A removable piece of floor closes a robot's underside below the arm that carries a drive wheel. With it off, the arm drops out for repair. One is needed on the left and one on the right. Datum: floor below the drive axle's middle, x outward, y rearward.
- Fixed floor, 3 thick, ends at x = 88; shell's inner face at x = 307
- Fixing points above: M5 at (103, −240) and (103, −95); M4 at (296.7, −200)
- Tyre cuts the floor's level at x 236 to 286, y ±71, and moves a little with the arm
- Castor sweeps 89 about (210, −350)
- Arm passes 14 above
- Wheel's motor, 104 across, lies along x from 92 to 220 about y = 0; it hangs to 4 above the floor's top, and dips into the floor's level when the arm swings down
- Keeps out dust and mop water; carries only itself

It only has to close a hole and come off quickly, so it is a flat 3 mm sheet of 5052 on three screws, level with the fixed floor. Aluminium needs no paint against mop water.

The inner edge leaves a 1 mm seam to the floor, and the outer one 2 mm to the shell. At the front it ends at y = −254, 7 mm clear of the castor. Its rear outer corner is cut back to x = 203 and y = −88, which keeps 17 mm from the tyre, since the wheel moves with the arm. The inner part runs on to y = −45 and stops there for the motor, which sinks 6 mm with the arm and then reaches y = −15 at the floor's top, 30 mm away. Below the motor the floor stays open, as it does round the tyre.

With no bends, countersinks or threads, the same piece turned over fits the other side. That leaves one spare part to stock. Three of the corners are rounded to 9 mm.

CAD program (build123d, mm):

```python
"""Rocker guard. Shuts the floor under the left rocker, and turned over under the right one. With it off, the rocker and its wheels come out downward.
x and y are the robot's; z = 0 is the middle of the sheet, 32.5 above the ground."""

import math
from build123d import *

SIDES = (1, -1)  # the robot's left, then its right
CLEAR = {3: 3.4, 4: 4.5, 5: 5.5, 6: 6.6, 8: 9, 10: 11}  # ISO 273 clearance holes
BODY_W = 620
BODY_L = 900
SHELL, DRAFT = 3, 1  # formed wall and its draft
SKIRT_Z = 28
BLOCK = (24, 20, 12)  # bonded screw blocks
FLOOR_Z, FLOOR_T, FLOOR_GAP = 31, 3, 5
ROCKER_WAY, WHEEL_WELL, GUARD_END = (88, 85), (203, -88, 126), -45  # the floor is open outside x and ahead of y
FLOOR_TOP = FLOOR_Z + FLOOR_T
BLOCK_IN = SHELL + BLOCK[1] / 2 + (FLOOR_TOP + BLOCK[2] - SKIRT_Z) * math.tan(math.radians(DRAFT))
SKIRT_SCREWS = [(s * (BODY_W / 2 - BLOCK_IN), y) for y in (-200, 200) for s in SIDES] + [(s * 100, e * (BODY_L / 2 - BLOCK_IN)) for e in (-1, 1) for s in SIDES]
WEB_SCREW_X = 103
GUARD_SCREWS = (-240, -95)
CASTOR_X = 210
CASTOR_Y = 350
CASTOR_SWING = 96
FLOOR_CORNER = (CASTOR_X - CASTOR_SWING, CASTOR_Y - CASTOR_SWING)  # beyond it the castors swing


def floor_opening(x, front, rear):
    """An opening from x out past the left edge."""
    with BuildSketch() as opening:
        with Locations((x, front)):
            RectangleRounded(BODY_W / 2, rear - front, 10, align=(Align.MIN, Align.MIN))
    return opening.sketch


inner, front = ROCKER_WAY[0] + 1, -FLOOR_CORNER[1]
with BuildPart() as guard:
    with BuildSketch():
        with Locations((inner, front)):
            RectangleRounded(BODY_W / 2 - FLOOR_GAP - inner, GUARD_END - front, 9, align=(Align.MIN, Align.MIN))
        add(floor_opening(*WHEEL_WELL), mode=Mode.SUBTRACT)
    extrude(amount=FLOOR_T / 2, both=True)
    with Locations(*[(WEB_SCREW_X, y) for y in GUARD_SCREWS]):
        Hole(CLEAR[5] / 2)
    with Locations(SKIRT_SCREWS[0]):
        Hole(CLEAR[4] / 2)

result = guard.part
```
